This removable lid closes the connector end of a battery housing at 1,500 m, where the sea presses with 15.1 MPa; two are needed a year. The aluminium tube has a 142 mm seal bore, at least 22 mm deep, and a collar of 176 mm diameter. Three latches hook over the lid's rim and are set for 12 mm there; the O-rings are 136 x 3.5 mm. From the centre, an M20 power connector sits 40 mm up and an M10 relief valve 36 mm down, which opens outward at 1 bar. A zinc anode on an M5 stud sits 45 mm to one side. Inside, a small monitor needs two M3 screws at ±19 mm, 54 mm down. The lid must come off without prying at the seal faces.

Depth presses the lid on, so down there its thickness is what matters. The latches hold it on deck, and against gas from the cells, which can push with 0.1 x π/4 x 142² = 1,600 N before the relief valve opens. I turn it from 6061-T6, like the tube, and hard anodise it, but for the face that meets the tube and the anode's thread and seat: they stay bare, or the zinc would guard nothing. The 12 mm flange and 22 mm spigot make 34 mm. As a plate on a 71 mm radius it reaches 1.24 x 15.1 x (71/34)² = 82 MPa at the centre. Even twice that round the M20 hole stays below the 276 MPa yield.

The spigot is 141.92 mm in diameter and has two grooves 2.8 mm deep, which squeeze the 3.5 mm cords by 20 %. A second ring backs up the first.

The ports are threaded in from outside and drilled through; the anode and monitor threads are blind, so they make no leak path. Two M5 threads in the flange, 80 mm from the centre, lie over the tube's collar. Screws run in there press the lid off evenly. Before the latches are opened, the relief valve must be backed out slowly to let off any gas, or the lid may fly off.

CAD program (CadQuery, mm):

```python
"""Battery cap. z runs outward along its axis from the flange's seat on the tube; y is up."""

import math
import cadquery as cq

BUTTON_ANODE = (19, 12, 8)
COLLAR_D = 176
CAP_FLANGE = 12
TUBE_BORE = 140
CAP_SPIGOT = 22
CAP_GROOVES = (4, 12)
SEAL_STEP = 2
SEAL_PLAY = 0.08
GROOVE_DEPTH = 2.8
GROOVE_W = 4.6
JACK_R = 80
POWER_THREAD = 20
POWER_NECK = 16
BATTERY_PORT = (0, 40)
BATTERY_VENT = (0, -36)
BATTERY_ANODE = (45, 0)
MONITOR, MONITOR_AT = (30, 16, 8), (0, -54)
EAR = (8, 3)
PITCH = {3: 0.5, 4: 0.7, 5: 0.8, 6: 1, 8: 1.25, 10: 1.5, 12: 1.75, 16: 2, 20: 2.5}
TAP_DRILL = {3: 2.5, 4: 3.3, 5: 4.2, 6: 5, 8: 6.8, 10: 8.5, 12: 10.2, 20: 17.5}
SIDES = (-1, 1)
DOWN, UP = -1, 1


def drilled(body, points, z, way, d, depth):
    holes = cq.Workplane("XY", origin=(0, 0, z)).pushPoints(points).circle(d / 2).extrude(way * depth)
    return body.cut(holes)


def tapped(body, points, z, way, d, screw_in):
    """Blind threads for screws that go screw_in deep."""
    thread = math.ceil(screw_in + 1.5 * PITCH[d])
    body = drilled(body, points, z, way, d, thread)
    return drilled(body, points, z, way, TAP_DRILL[d], thread + math.ceil(2 * PITCH[d]))


def cap_profile(d, bore, flange, spigot):
    r = (bore + SEAL_STEP - SEAL_PLAY) / 2
    return [(0, -spigot), (r - 1, -spigot), (r, 1 - spigot), (r, 0), (d / 2 - 0.5, 0), (d / 2, 0.5), (d / 2, flange - 1.5), (d / 2 - 1.5, flange), (0, flange)]


def groove_root(bore):
    return bore + SEAL_STEP - 2 * GROOVE_DEPTH


def ears(size, at=(0, 0)):
    return [(at[0] + s * (size[0] + EAR[0]) / 2, at[1]) for s in SIDES]


def make_battery_cap():
    """A flat cap with two O-ring grooves, two jacking threads, a power port M20 and a vent port M10 (here for the relief valve).
    Where cap and tube meet, both are left bare, so that an anode guards the whole housing."""
    lid = (
        cq.Workplane("XZ")
        .polyline(cap_profile(COLLAR_D, TUBE_BORE, CAP_FLANGE, CAP_SPIGOT))
        .close()
        .revolve(360, (0, 0, 0), (0, 1, 0))
    )
    lid = drilled(lid, [(s * JACK_R, 0) for s in SIDES], CAP_FLANGE, DOWN, 5, CAP_FLANGE)
    lid = tapped(lid, [BATTERY_ANODE], CAP_FLANGE, DOWN, 5, BUTTON_ANODE[2])
    for depth in CAP_GROOVES:
        lid = lid.cut(
            cq.Workplane("XY", origin=(0, 0, -depth))
            .circle(COLLAR_D / 2)
            .circle(groove_root(TUBE_BORE) / 2)
            .extrude(-GROOVE_W)
        )
    for point, thread, depth in ((BATTERY_PORT, POWER_THREAD, POWER_NECK + 4), (BATTERY_VENT, 10, 16)):
        lid = drilled(lid, [point], CAP_FLANGE, DOWN, thread, depth)
        lid = drilled(lid, [point], CAP_FLANGE, DOWN, TAP_DRILL[thread], CAP_FLANGE + CAP_SPIGOT)
    return tapped(lid, ears(MONITOR, MONITOR_AT), -CAP_SPIGOT, UP, 3, 5)


result = make_battery_cap()
```
